This cross frame stands in the middle of a survey drone's fuselage, just behind the batteries. Sizes are from the centreline and the ground. The shells leave a room about 266 mm wide, from 213 to 529 mm high, with 20 mm seam tapes at top and bottom. Two 10 mm longerons pass at ±66, height 284. A floor 148 mm wide and 4 mm thick passes at height 289. The packs, 180 mm wide and up to height 422, push aft with up to 104 N. An equipment tray enters with two tabs, 20 x 3 mm, at ±36, height 444. Two 4 mm wing ribs enter at ±82 with tabs 16 mm high, centred at 476; together they bring up to 450 N. Leads pass at ±115, heights 330 to 425. Two 10 mm battery leads and a 3 mm antenna lead pass over the packs, within 40 mm of the centreline, heights 423 to 436. The wing fairings' creases come in at ±130, height 438. 120 a year.

Everything here meets the frame square, so a flat plate with slots does the whole job. I take 4 mm birch plywood, laser cut: it is light, bonds well, and each slot locates its neighbour with 0.1 mm of glue gap.

The ribs set the hardest local load. If this frame took all 450 N, each tab would bear on 4 x 4 mm of edge, 14 MPa, which plywood carries.

The central opening is 156 mm wide, from the floor's underside to height 437. It lets floor and leads through, yet is narrower than the packs, so the uprights catch them by 12 mm on each side and act as their rear stop. Above it a 23 mm bar holds the tray's tabs. Slots of 16 x 95 mm pass the side leads, and two more windows save weight above and below. The outline has flats for the seam tapes, and an 18 mm round relief on each side where the wing fairing's crease comes in.

The model, in FreeCAD:

```python
"""Main frame, drawn lying flat: x runs across from the centreline, y is the height over the ground, and z points forward.

In the tables and the hull's functions, y is the place along the fuselage instead, and runs aft.
"""

import math
import FreeCAD as App
import Part
from FreeCAD import Vector

SIDES = (1, -1)
SEAM = 0.08  # half the glue line between two shell halves
BOND = 0.12  # glue gap between a shell and its ribs or frames
SLIP = 0.1  # glue gap at tabs, slots and tubes
LEAN = 0.025  # draft at a shell's rim
TAPE = (20, 0.3)  # glass tape behind the seams, laid in the first half and lapped by the second
HULL = [  # y, half width, keel, crown, fullness below and above
    (-612, 11, 349, 371, 2.0, 2.0),
    (-595, 23, 336, 387, 2.0, 2.0),
    (-560, 40, 315, 413, 2.1, 2.0),
    (-480, 73, 279, 460, 2.3, 2.2),
    (-380, 102, 251, 498, 2.5, 2.4),
    (-260, 124, 229, 524, 2.6, 2.6),
    (-130, 134, 215, 535, 2.7, 2.8),
    (0, 136, 210, 535, 2.7, 3.0),
    (150, 132, 215, 526, 2.7, 3.2),
    (300, 119, 231, 507, 2.7, 3.5),
    (450, 98, 253, 479, 2.6, 3.7),
    (600, 76, 273, 446, 2.5, 3.4),
    (742, 56, 288, 406, 2.2, 2.4),
]
HULL_WALL = 1.0
PLY, THIN_PLY = 4, 3
FRAME_Y = dict(nose=-505, gimbal=-385, bay=-215, leg=-122, main=96, rear=268, aft=432, tail=578)
ROOT_RELIEF = dict(main=(130, 438), rear=(115, 450))  # where a frame passes the root fairing's crease
LONGERON, LONGERON_X, SILL_Z = (10, 8), 66, 289
BAY_HALF = 74
TRAY_Z = 444
TAB_X = 36
TAB_WIDTH = 20
CENTRE_RIB_X = 82
LOOM_X = 115
CABLE_WAY = (213, 476, 46, 17)


def sin(degrees):
    return math.sin(math.radians(degrees))


def cos(degrees):
    return math.cos(math.radians(degrees))


def steps(a, b, count):
    return [a + (b - a) * k / count for k in range(count + 1)]


def root(f, low, high):
    """Where f changes its sign between low and high."""
    rising = f(high) > f(low)
    for _ in range(40):
        middle = (low + high) / 2
        low, high = (low, middle) if (f(middle) > 0) == rising else (middle, high)
    return middle


def fair(rows):
    """A fair curve through rows that never overshoots them, as a function of their first column."""
    gaps = [b[0] - a[0] for a, b in zip(rows, rows[1:])]
    rates = [[(v - u) / h for u, v in zip(a[1:], b[1:])] for a, b, h in zip(rows, rows[1:], gaps)]
    inner = [[3 * (g + h) / ((2 * h + g) / p + (h + 2 * g) / q) if p * q > 0 else 0 for p, q in zip(a, b)] for a, b, g, h in zip(rates, rates[1:], gaps, gaps[1:])]
    slopes = [[1.5 * r - 0.5 * s for r, s in zip(rates[0], inner[0])], *inner, [1.5 * r - 0.5 * s for r, s in zip(rates[-1], inner[-1])]]

    def at(x):
        for end in (0, -1):
            if (x - rows[end][0]) * (1 if end else -1) >= 0:
                return [v + s * (x - rows[end][0]) for v, s in zip(rows[end][1:], slopes[end])]
        k = max(i for i, row in enumerate(rows) if row[0] <= x)
        return [blend((x - rows[k][0]) / gaps[k], a, b, p * gaps[k], q * gaps[k]) for a, b, p, q in zip(rows[k][1:], rows[k + 1][1:], slopes[k], slopes[k + 1])]
    return at


def blend(t, a, b, leaving=0.0, arriving=0.0):
    return (1 + 2 * t) * (1 - t) ** 2 * a + t * (1 - t) ** 2 * leaving + t * t * (3 - 2 * t) * b + t * t * (t - 1) * arriving


def inset(curve, x, wall, ways):
    """A row's sizes, each moved its way by a wall that is measured square to the surface."""
    return [v + way * wall * math.hypot(1, b - a) for v, a, b, way in zip(curve(x), curve(x - 0.5), curve(x + 0.5), ways)]


def oval(angle, start, end, high, full_start, full_end):
    """A point (across, up) of half a full oval: angle -90 at start, 0 at its crest, 90 at end."""
    n = full_start + (full_end - full_start) * (1 + sin(angle)) / 2
    r = (abs(cos(angle)) ** n + abs(sin(angle)) ** n) ** (-1 / n)
    up = (high - SEAM) * r * cos(angle)
    return (start + end) / 2 + ((end - start) / 2 - LEAN * up) * r * sin(angle), SEAM + up


def spline(points):
    curve = Part.BSplineCurve()
    curve.interpolate(Points=[Vector(x, y, 0) for x, y in points], Parameters=[float(k) for k in range(len(points))])
    return curve.toShape()


hull_row = fair(HULL)


def hull_point(y, angle, wall=0.0):
    """(x, z) on the fuselage's left side; angle -90 is the keel and 90 the crown."""
    half, keel, crown, below, above = inset(hull_row, y, wall, (-1, 1, -1, 0, 0))
    return oval(angle, keel, crown, half, below, above)[::-1]


def hull_z(x, y, side=1, wall=0.0):
    """Height of the fuselage's top (side 1) or belly (side -1)."""
    return hull_point(y, root(lambda a: hull_point(y, a, wall)[0] - max(abs(x), SEAM), 0, 90 * side), wall)[1]


def window(xs, ys, radius=0.0):
    """A rectangular block through the plate, with rounded corners if it has a radius."""
    block = Part.makeBox(xs[1] - xs[0], ys[1] - ys[0], 2 * PLY, Vector(xs[0], ys[0], -PLY))
    if radius:
        block = block.makeFillet(radius, [e for e in block.Edges if e.BoundBox.ZLength > PLY])
    return block


def about(middle, size):
    return middle - size / 2, middle + size / 2


def plate(face, thickness):
    """A flat piece, half of it on each side of the XY plane."""
    half = thickness / 2
    return face.extrude(Vector(0, 0, half)).fuse(face.extrude(Vector(0, 0, -half))).removeSplitter()


LONGERON_Z = SILL_Z - LONGERON[0] / 2


def hull_outline(y, thickness=PLY, gap=BOND):
    """The room in the fuselage, as the outline of a frame."""
    middle = sum(hull_row(y)[1:3]) / 2
    left = [min((hull_point(v, a, HULL_WALL + gap) for v in about(y, thickness)), key=lambda p: math.hypot(p[0], p[1] - middle)) for a in steps(-90, 90, 24)]
    left = [(0, left[0][1]), *left[1:-1], (0, left[-1][1])]
    return Part.Face(Part.Wire([spline(left), spline([(-x, z) for x, z in left[::-1]])]))


def taped_plate(y, thickness=PLY, gap=BOND):
    """A plate of that outline, with flats for the tapes on keel and crown."""
    flats = [side * min(side * hull_z(TAPE[0] / 2 + 1, v, side, HULL_WALL + 2 * BOND + TAPE[1]) for v in about(y, thickness)) for side in (-1, 1)]
    return plate(hull_outline(y, thickness, gap), thickness).common(window((-200, 200), flats))


def longeron_notches():
    notches = []
    r = LONGERON[0] / 2 + SLIP
    for x in about(0, 2 * LONGERON_X):
        start, end = Vector(x - r, LONGERON_Z, -PLY), Vector(x + r, LONGERON_Z, -PLY)
        bottom = Part.Arc(start, Vector(x, LONGERON_Z - r, -PLY), end).toShape()
        sides = Part.makePolygon([end, Vector(x + r, SILL_Z + 2, -PLY), Vector(x - r, SILL_Z + 2, -PLY), start])
        notches.append(Part.Face(Part.Wire([bottom, *sides.Edges])).extrude(Vector(0, 0, 2 * PLY)))
    return notches


def tab_slots(z, thickness, x=TAB_X):
    return [window(about(middle, TAB_WIDTH + 2 * SLIP), (z - SLIP, z + max(thickness, THIN_PLY) + SLIP)) for middle in about(0, 2 * x)]


def wing_frame_cuts(name):
    """Slots for the centre ribs, and reliefs at the root fairings."""
    slots = [window(about(x, PLY + 2 * SLIP), about(CABLE_WAY[1], 16 + 2 * SLIP)) for x in about(0, 2 * CENTRE_RIB_X)]
    x, z = ROOT_RELIEF[name]
    return slots + [Part.makeCylinder(18 / 2, 2 * PLY, Vector(s * x, z, -PLY)) for s in SIDES]


cuts = [
    window(about(0, 2 * BAY_HALF + 8), (SILL_Z, TRAY_Z - 7), 3),
    window((-64, 64), (460, 510), 14),
    window((-48, 48), (236, 272), 16),
]
for s in SIDES:
    cuts.append(window(about(s * LOOM_X, 16), (330, 425), 7))
cuts += longeron_notches()
cuts += tab_slots(TRAY_Z, THIN_PLY)
cuts += wing_frame_cuts("main")

result = taped_plate(FRAME_Y["main"]).cut(cuts).removeSplitter()
Part.show(result)
```
